In a small toy gearbox, one piece must hold the motor, cover the gears and carry a ring that turns round the motor. Origin: motor axis and the motor's front face, z up, in mm.

- Motor: 20 mm across, 15 mm over its flats (facing ±y), 25 mm long, standing upward. Its front boss is 6.15 mm and its stall torque 2.1 mN m. Its rear boss ends at z 27.3, and the toy's housing stands about 0.2 mm above that.
- Deck posts end at z -1.2, with 2 mm tapping screws at (-15.2, ±6). Two plain posts at (-4, -10.5) and (6.5, 8.8) end there too.
- Two 1.5 mm gear pins end at z -0.3, at (5.64, -5.67) and (12.02, -0.84). Hold their upper ends. The first gear's top is at z -3.6, the second's at z -1.3.
- The ring starts at z 0.1 and swings 23.5° each way with up to 90 mN m. Its bore is 23.06 mm at the foot and narrows upward at 0.6° a side. Its teeth hang down to z -4.3 and sweep outside radius 13.75 on the +x side.
- A switch body, 2.8 x 6.4 mm and 3.6 mm high, is glued on with its base at x -19.2, facing the axis.
- 100,000 a year, assembled by hand.

A motor with flats cannot serve as a journal, so it gets a round sleeve. The sleeve is 22.9 mm outside at its foot and 17 mm tall. It tapers as the ring's bore does, and the ring runs on it with 0.16 mm of play. Plate and sleeve are one ABS moulding, which keeps motor, pins and ring on one set of centres.

Six ribs inside the sleeve, four on the flats and two on the round sides, are 0.04 mm tight at their foot. Their 0.6° draft ends the grip 3.8 mm up, and at the top they stand 0.14 mm clear. They crush as the motor is pushed home. The ribs on the flats keep it from turning and the housing above keeps it from backing out, so it needs no screws.

The plate is 1.2 mm thick and fills the gap between posts and motor. On the +x side it ends at radius 13.5, just inside the sweeping teeth. The screw ears and the switch's shelf lie on the other side.

Both gear pins enter the plate and locate it on the deck. The first seat is a slot toward the second, which takes up scatter in their distance. A boss reaches down to 0.2 mm above the first gear and keeps it from climbing.

The part in CadQuery (millimetres):

```python
"""Motor holder. The gear cover: both gear pins dowel it to the deck. Its sleeve grips the motor on six crush ribs, and is the journal of the ring.
Here the motor's axis stands at x 0, y 15.5, and its front face at z 37: take these off for the brief's origin."""

import math
import cadquery as cq

RIB = 1.2
FINE_DRAFT = 0.6
SCREW_HOLE = 2.3
PLAY = 0.2
MODULE = 0.5
PINION_TEETH = 8
WHEEL_TEETH = 24
SECTOR_TEETH = 56
MOTOR_AT = (0.0, 15.5)
MOTOR_Z = 37.0
MOTOR_D = 20.0
MOTOR_FLATS = 15.0
GEAR_PIN = 1.5
GEAR_Z = 28.0
GEAR_HEIGHT = 5.4
SECTOR_ANGLE = -4
HOLDER_SCREWS = [(-15.2, 9.5), (-15.2, 21.5)]
SLEEVE_D = 22.9
PIN_SEAT_PLAY = 0.02
MOTOR_BOSS = 6.15
CRUSH = 0.04
CENTRE_SWITCH_X = -19.2


def polar(radius, angle, about=(0, 0)):
    return (about[0] + radius * math.cos(math.radians(angle)), about[1] + radius * math.sin(math.radians(angle)))


def turned(at, rows):
    """A round body about the z axis through rows of (level, diameter)."""
    outline = [(0, rows[0][0]), *((d / 2, level) for level, d in rows), (0, rows[-1][0])]
    return cq.Workplane("XZ", origin=(*at, 0)).polyline(outline).close().revolve(360, (0, 0, 0), (0, 1, 0))


def peg(at, d, root, tip, draft=FINE_DRAFT):
    """A boss, pin or cored hole: d at its root, narrowing by the draft toward its tip."""
    return turned(at, [(root, d), (tip, d - 2 * abs(tip - root) * math.tan(math.radians(draft)))])


def socket(at, mouth, end, d):
    """A straight seat for a pin, with a lead-in."""
    return turned(at, [(mouth, d + 0.5), (mouth + math.copysign(0.3, end - mouth), d), (end, d)])


FIRST_CENTRES, LAST_CENTRES = MODULE * (PINION_TEETH + WHEEL_TEETH) / 2, MODULE * (SECTOR_TEETH - PINION_TEETH) / 2 + 0.05  # the load takes up the ring's play
SPREAD = math.degrees(math.acos(LAST_CENTRES / 2 / FIRST_CENTRES))
GEAR_AT = [polar(FIRST_CENTRES, SECTOR_ANGLE - SPREAD, MOTOR_AT), polar(LAST_CENTRES, SECTOR_ANGLE, MOTOR_AT)]
HOLDER_Z = MOTOR_Z - RIB

x, y = MOTOR_AT
part = (
    cq.Workplane("XY", origin=(0, 0, HOLDER_Z))
    .pushPoints([MOTOR_AT]).circle(12.6).extrude(RIB)
    .pushPoints([polar(11.3, SECTOR_ANGLE, MOTOR_AT)]).circle(2.2).extrude(RIB)
    .pushPoints([(u + 3, v) for u, v in HOLDER_SCREWS]).slot2D(6 + 5.4, 5.4).extrude(RIB)
    .pushPoints([((CENTRE_SWITCH_X - 10) / 2, y)]).rect(-10 - CENTRE_SWITCH_X, 7.2).extrude(RIB)
    .union(peg(MOTOR_AT, SLEEVE_D, MOTOR_Z, 54))
    .union(peg(GEAR_AT[0], 4, HOLDER_Z, GEAR_Z + GEAR_HEIGHT + PLAY))
)

motor_plane = cq.Workplane("XY", origin=(x, y, MOTOR_Z))
flat, side = MOTOR_FLATS / 2 - CRUSH, MOTOR_D / 2 - CRUSH
flat_ribs = motor_plane.rarray(6, flat + 12, 2, 2).rect(1.4, 12 - flat).extrude(54 - MOTOR_Z, taper=FINE_DRAFT)
side_ribs = motor_plane.rarray(side + 12, 1, 2, 1).rect(12 - side, 1.4).extrude(54 - MOTOR_Z, taper=FINE_DRAFT)
bore = turned(MOTOR_AT, [(MOTOR_Z, MOTOR_D + 0.2), (54, MOTOR_D + 0.52)])
part = part.cut(bore.cut(flat_ribs).cut(side_ribs))

part = part.cut(socket(MOTOR_AT, MOTOR_Z, HOLDER_Z, MOTOR_BOSS + PIN_SEAT_PLAY))
for at, mouth in zip(GEAR_AT, (GEAR_Z + GEAR_HEIGHT + PLAY, HOLDER_Z)):
    part = part.cut(socket(at, mouth, MOTOR_Z, GEAR_PIN + PIN_SEAT_PLAY))
for at in HOLDER_SCREWS:
    part = part.cut(peg(at, SCREW_HOLE, HOLDER_Z, MOTOR_Z, 0))

# The first pin's seat is a slot toward the second pin, which takes up the scatter of their distance
slot = (
    cq.Workplane("XY", origin=(*GEAR_AT[0], MOTOR_Z))
    .slot2D(0.3 + GEAR_PIN + PIN_SEAT_PLAY, GEAR_PIN + PIN_SEAT_PLAY, SECTOR_ANGLE + SPREAD)
    .extrude(-4)
)

result = part.cut(slot)
```
